- What it does: carries a rod clamp on a robot's tool flange.
- Datum: the flange's face, with angles counted round its axis.
- Flange (ISO 9409-1-50-4-M6): 63 mm face; 31.5 H7 recess, 5 deep; four M6 threads on a 50 mm circle at 45°, 135°, 225° and 315°; one 6 mm dowel on that circle at 180°, standing 6 proud.
- Clamp saddle: a flat seat 24 mm above the datum, 30 mm wide, running at 45°. One M8 countersunk screw comes down through its middle and reaches 16 mm below the seat. Two 4 mm dowels stand 13 mm either side of it along the rod, 5 deep.
- The saddle must also fit turned by 90°, since the two arms hold their rods differently.
- Worst load: 81 N·m in any direction, when a wrist brake slips.
- Outdoor use, 40 pieces a year.

Everything here is round about one axis, so the post is turned from 6061, then drilled and painted with the fits masked.

A spigot 31.46 mm across and 4 long centres it in the recess without touching the floor. The plate is 63 mm across and 11 thick, and takes the M6 heads countersunk. The neck is 34 mm across: the heads reach in to a radius of 18.3 mm, so they clear it by 1.3. It rises to 24 mm, where the saddle sits.

The M8 thread is 18 mm deep for the 16 mm of screw. If the clamp tips about the long edge of its seat, the screw takes 81 / 0.015 = 5.4 kN, or about 150 MPa. In twist the two 4 mm dowels take 81 / 0.026 = 3.1 kN each, which presses the aluminium with 156 MPa.

For the other way round I ream a second 6 mm hole at 90° in the underside. One post then serves both arms.

The model, in OpenSCAD:

```openscad
// Clamp post.

$fn = 96;

LEAD = 0.5;
FIT = 0.04;
TOOL_PILOT = 63;
TOOL_CIRCLE = 50;
TOOL_RECESS = 31.5;
ROD_HEIGHT = 52;
RING_ACROSS = 56;
POST_PLATE = 11;
POST_D = 34;
PITCH = 1.25;  // M8
CLEAR = 6.6;   // M6

POST_HEIGHT = ROD_HEIGHT - RING_ACROSS / 2;
SPIGOT_R = (TOOL_RECESS - FIT) / 2;
POST_PROFILE = [
    [0, -4],
    [SPIGOT_R - LEAD, -4], [SPIGOT_R, -4 + LEAD],
    [SPIGOT_R, 0],
    [TOOL_PILOT / 2 - LEAD, 0], [TOOL_PILOT / 2, LEAD],
    [TOOL_PILOT / 2, POST_PLATE - 1], [TOOL_PILOT / 2 - 1, POST_PLATE],
    [POST_D / 2, POST_PLATE],
    [POST_D / 2, POST_HEIGHT - LEAD], [POST_D / 2 - LEAD, POST_HEIGHT],
    [0, POST_HEIGHT]
];
SADDLE_PIN = 13;
SADDLE_TURN = -45;
POST_TURN = [0, 90];  // the post has a dowel hole for each way round

function spaced(count, first = 0.5) = [for (k = [0 : count - 1]) 360 * (k + first) / count];
function tenth(x) = round(10 * x) / 10;

module polar(d, angle, z = 0) {
    rotate([0, 0, angle]) translate([d / 2, 0, z]) children();
}

// The holes go down from their origin and end in a drill point.
module drill(d, depth, mouth) {
    rotate_extrude()
        polygon(concat([[0, mouth[0][1]]], mouth, [[d / 2, 0.3 * d - depth], [0, -depth]]));
}

module tapped(m, thread) {
    d = m - PITCH;
    drill(d, tenth(thread + 2 * PITCH + 0.3 * m),
          [[m / 2, 1], [m / 2, -thread], [d / 2, -thread]]);
}

// For an ISO 10642 head.
module sunk(m, thick) {
    sink = 2.24 * m;
    drill(CLEAR, tenth(thick + 0.3 * CLEAR + 0.6),
          [[sink / 2 + 0.3, 0.3], [CLEAR / 2, CLEAR / 2 - sink / 2]]);
}

module reamed(d, deep) {
    drill(d, tenth(deep + 0.3 * d + 0.6), [[d / 2, 1]]);
}

difference() {
    rotate_extrude() polygon(POST_PROFILE);

    for (a = spaced(4))
        polar(TOOL_CIRCLE, a, POST_PLATE) sunk(6, POST_PLATE);

    for (a = POST_TURN)
        polar(TOOL_CIRCLE, 180 - a) rotate([180, 0, 0]) reamed(6, 6);

    translate([0, 0, POST_HEIGHT]) tapped(8, 18);

    for (a = spaced(2))
        polar(2 * SADDLE_PIN, a + SADDLE_TURN, POST_HEIGHT) reamed(4, 5);
}
```
